In a small robot, a lever drives a rod that runs well to one side of it. An M3 screw serves as the pin, and this sleeve holds the rod's bearing at its distance.

- Lever: plywood, 4 mm thick, with a 5 mm hole and at least 8.5 mm of radius round it. The sleeve is glued to it.
- Bearing: 3 mm bore and 4 mm wide, its near face 14 mm from the lever's face. Only its inner ring may be touched: 5.2 mm across, with shields set back out to 8.2 mm.
- The screw's head lies on the lever's far side and its nut beyond the bearing. Tightening it must not crush the plywood.
- The rod pulls with up to 40 N at the bearing's middle, in either direction.
- Dry indoor air. One a year.

The pull acts 16 mm from the lever, so the joint must hold 40 × 16 = 640 N mm. A plain sleeve of 7 mm round a 5 mm hole would press the plywood with about 26 MPa and sink in. A foot 16 mm across brings that down to 1.6 MPa, and it still fits on the lever's eye. It is 2 mm thick. The foot must be glued down, since the screw clamps only the spigot and doesn't press the foot on the wood. One side of the foot then pulls at the plywood with the same 1.6 MPa as the other side presses. Plywood is weakest that way, and its veneers part at a few MPa, so the margin is small and still untested. Before use, hang 6 kg (59 N) on the pin, 16 mm from the lever, then turn the lever over and repeat; the glue and the veneers must hold.

From the foot a 7 mm tube runs the other 12 mm to the bearing. Its end touches the inner ring and stays inside the set-back shields. At the foot it bends at 40 × 14 / 32 mm³ = 17 MPa, which is low for aluminium 6061-T6. The M3 screw alone would bend at well over 400 MPa.

On the other side a spigot of 4.9 mm goes right through the plywood, so head, sleeve, ring and nut clamp metal on metal.

All of it is round about one axis, so it is turned from bar with a 3.2 mm bore and 0.3 mm chamfers at both ends.

CAD program (OpenSCAD, mm):

```openscad
// Crank spacer, for the lever's pin. z = 0 is the spigot's end under the screw's head; the lever's face toward the bearing is at z = 4.

$fn = 96;

PLY = 4;
M3_HOLE = 3.2;
M3_BUSH = 5;
BUSH_PLAY = 0.1;
HORN_FACE = 16;
CHEEK_IN = 32;
CHEEK_OUT = CHEEK_IN + PLY;
SPACER_D = 7;
CRANK_FOOT_D = 16;
SPACER_FOOT = 2;
HORN_Y = CHEEK_OUT - HORN_FACE;
CRANK_SPACER = HORN_Y - PLY - PLY / 2;
SPACER_EDGE = 0.3;
SPIGOT_D = M3_BUSH - BUSH_PLAY;

module tube() {
    bore = M3_HOLE / 2;
    spigot = SPIGOT_D / 2;
    foot = CRANK_FOOT_D / 2;  // the wide foot takes the overhung pin's moment
    spacer = SPACER_D / 2;
    top = PLY + CRANK_SPACER;

    rotate_extrude()
        polygon([
            [bore, 0],
            [spigot - SPACER_EDGE, 0],
            [spigot, SPACER_EDGE],
            [spigot, PLY],
            [foot, PLY],
            [foot, PLY + SPACER_FOOT],
            [spacer, PLY + SPACER_FOOT],
            [spacer, top - SPACER_EDGE],
            [spacer - SPACER_EDGE, top],
            [bore, top]
        ]);
}

tube();
```
